Front half of the housing for a thumb-operated radio remote on a camera grip; 1,000 a year. Datum: middle of the face's lower edge, x to the left as one looks at the face, y up, depth from the face.

- The plastic rear half is 44 x 63 mm and meets this one 8.5 mm deep. It has 2 mm side walls and is hollow to a depth of 14.5 mm. Five M2 screws join them at (±18.6, 3.5), (±17.5, 59.3) and (0, 57.5), and one M2 screw enters each side at y 47.5, depth 10.8.
- The circuit board's front is 7.3 mm deep, with M2 screws at (±13.5, 33). The board is 34 mm wide, 2.5 mm more at the USB socket, and runs from y 7.5 to 54.
- On the centre line: a joystick with 3.1 mm stem at y 27, and a display, 25 x 13 mm visible, at y 46.5.
- Keys: round, 11 mm, at (13.5, 13.5); oval, 9 x 5.5 mm, at (0, 11.5) and (-13.5, 13.5).
- USB socket on the +x side at y 24.
- Two M3 screws enter the lower edge at x ±14.2, depth 4.3, and carry the remote. A push of 20 N may act at the top.

The lower edge takes the whole remote's load, and many small threads lie close together. That suits metal, and the plastic rear half leaves the radio a way out. Milling from 6061-T6 avoids a mould.

The shell has a 1.5 mm face and 2 mm side walls. At the bottom a 6.5 mm sill gives the two M3 foot screws full threads. Thicker places at the top and corners hold the five joining screws.

Two posts, 4.8 mm across, rise to 7.3 mm and set the board's height, so the keys stand out evenly. Key windows have 0.15 mm clearance all round. The joystick's hole is 10 mm, room for its stem to lean.

The side screws lie behind the joint. Two tongues, 7 mm wide, therefore reach back to 13.2 mm inside the other half and carry those threads; they also align the halves from side to side. A notch, 8.2 mm wide, clears a Micro-USB socket, but not a USB-C one, which is about 9 mm wide. Shallow scallops mark the sides of the face and leave it 0.8 mm thick there.

Each tongue meets its side wall in two inner corners, which no end mill can cut sharp. They have a radius of 2 mm, up to the joint; the board's edge, 3 mm from the wall, stays 1 mm clear of it.

The model, in CadQuery:

```python
"""Remote front."""

import cadquery as cq

PITCH = {2: 0.4, 2.5: 0.45, 3: 0.5, 4: 0.7, 5: 0.8}
REMOTE, REMOTE_SEAM, REMOTE_R, REMOTE_WALL = (44, 63, 16), 8.5, 4, 2
REMOTE_SKIN, REMOTE_SILL, REMOTE_EDGE = 1.5, 6.5, 0.6
SCALLOPS, SCALLOP_DEPTH = [[(-1, 41), (0.5, 41), (2.5, 43), (2.5, 53), (0.5, 55), (-1, 55)], [(-1, 17), (5, 21), (7, 24), (7, 32), (5, 34), (-1, 34)]], 0.7
TONGUE = (17.3, 19.9, 7, 13.2)
TONGUE_R = 2               # in the corners between tongue and side wall, for the end mill
REMOTE_X = -24
REMOTE_FEET = (-19.7, 14.2)
REMOTE_SCREWS = [(-18.6, 3.5), (18.6, 3.5), (-17.5, 59.3), (17.5, 59.3), (0, 57.5)]
REMOTE_SIDE_SCREW = (47.5, 10.8)
DISPLAY_Y, DISPLAY = 46.5, (25, 13)
STICK_Y = 27
REC_AT, REC_D = (13.5, 13.5), 11
KEYS, KEY = [(0, 11.5), (-13.5, 13.5)], (9, 5.5)
REMOTE_USB_Y = 24
REMOTE_BOARD_T = 1.2
REMOTE_POSTS = [(-13.5, 33), (13.5, 33)]


def level(z):
    return cq.Workplane("XY", origin=(0, 0, z))


def tapped(body, points, z, d, depth):
    """Blind threads with their core holes, down from each point at height z."""
    return (
        body.copyWorkplane(level(z))
        .pushPoints(points).hole(d, depth)
        .pushPoints(points).hole(d - PITCH[d], depth + 2 * PITCH[d])
    )


def remote_room():
    half, top = REMOTE[0] / 2 - REMOTE_WALL, REMOTE[1] - REMOTE_WALL
    lug = top - 4.6
    side = [(half, REMOTE_SILL), (half, lug), (half - 5.2, lug), (half - 5.2, top), (3, top), (3, lug - 1.8)]
    points = side + [(-x, y) for x, y in side[::-1]]
    return level(REMOTE_SKIN).polyline(points).close().extrude(REMOTE_SEAM).edges("|Z").fillet(2.1)


def remote_skin(z0, z1):
    return (
        level(z0).center(0, REMOTE[1] / 2)
        .rect(REMOTE[0], REMOTE[1]).extrude(z1 - z0)
        .edges("|Z").fillet(REMOTE_R)
    )


REMOTE_BOARD_Z = REMOTE_SEAM - REMOTE_BOARD_T

half, (side_y, side_z) = REMOTE[0] / 2, REMOTE_SIDE_SCREW
case = remote_skin(0, REMOTE_SEAM).faces("<Z").edges().chamfer(REMOTE_EDGE).cut(remote_room())

# tongues
y0, y1 = side_y - TONGUE[2] / 2, side_y + TONGUE[2] / 2
wall = half - REMOTE_WALL
root = [(TONGUE[0], y0), (wall, y0), (wall, y0 - TONGUE_R - 1), (half - 1, y0 - TONGUE_R - 1),
        (half - 1, y1 + TONGUE_R + 1), (wall, y1 + TONGUE_R + 1), (wall, y1), (TONGUE[0], y1)]
corners = cq.selectors.BoxSelector((wall - 0.1, y0 - 0.1, REMOTE_SKIN + 0.1), (wall + 0.1, y1 + 0.1, REMOTE_SEAM - 0.1))
tongue = (
    level(REMOTE_SKIN).polyline(root).close().extrude(REMOTE_SEAM - REMOTE_SKIN)
    .edges(corners).fillet(TONGUE_R)
    .union(
        cq.Workplane("XY", origin=(TONGUE[0], y0, REMOTE_SEAM))
        .box(TONGUE[1] - TONGUE[0], TONGUE[2], TONGUE[3] - REMOTE_SEAM, centered=False)
    )
)
case = case.union(tongue).union(tongue.mirror("YZ"))

# side screws, through both tongues
case = (
    case.copyWorkplane(cq.Workplane("YZ", origin=(half, 0, 0)))
    .pushPoints([(side_y, side_z)]).hole(2, 2 * half)
)

for points in SCALLOPS:
    scallop = (
        cq.Workplane("XY").polyline([(half - x, y) for x, y in points]).close()
        .extrude(SCALLOP_DEPTH)
        .edges("|Z and (not >X)").fillet(1.7)
    )
    case = case.cut(scallop).cut(scallop.mirror("YZ"))

# board posts
case = case.union(level(REMOTE_SKIN).pushPoints(REMOTE_POSTS).circle(2.4).extrude(REMOTE_BOARD_Z - REMOTE_SKIN))
case = tapped(case, REMOTE_POSTS, REMOTE_BOARD_Z, 2, 4.5)

# openings for display, stick, record button and keys
display = (
    cq.Workplane("XY").center(0, DISPLAY_Y).rect(*DISPLAY).extrude(REMOTE_SKIN)
    .edges("|Z").fillet(2)
)
case = (
    case.cut(display)
    .cut(cq.Workplane("XY").center(0, STICK_Y).circle(5).extrude(REMOTE_SKIN))
    .cut(cq.Workplane("XY").center(*REC_AT).circle(REC_D / 2 + 0.15).extrude(REMOTE_SKIN))
    .cut(cq.Workplane("XY").pushPoints(KEYS).slot2D(KEY[0] + 0.3, KEY[1] + 0.3).extrude(REMOTE_SKIN))
)

# USB
case = case.cut(
    cq.Workplane("XY", origin=(half - 3, REMOTE_USB_Y - 4.1, REMOTE_BOARD_Z - 3.1))
    .box(4, 8.2, 6, centered=False)
)

case = tapped(case, REMOTE_SCREWS, REMOTE_SEAM, 2, 5.3)

# feet
case = (
    case.copyWorkplane(cq.Workplane("XZ"))
    .pushPoints([(s * REMOTE_FEET[1], REMOTE_FEET[0] - REMOTE_X) for s in (1, -1)])
    .hole(3, REMOTE_SILL + 0.1)
)

result = case
```
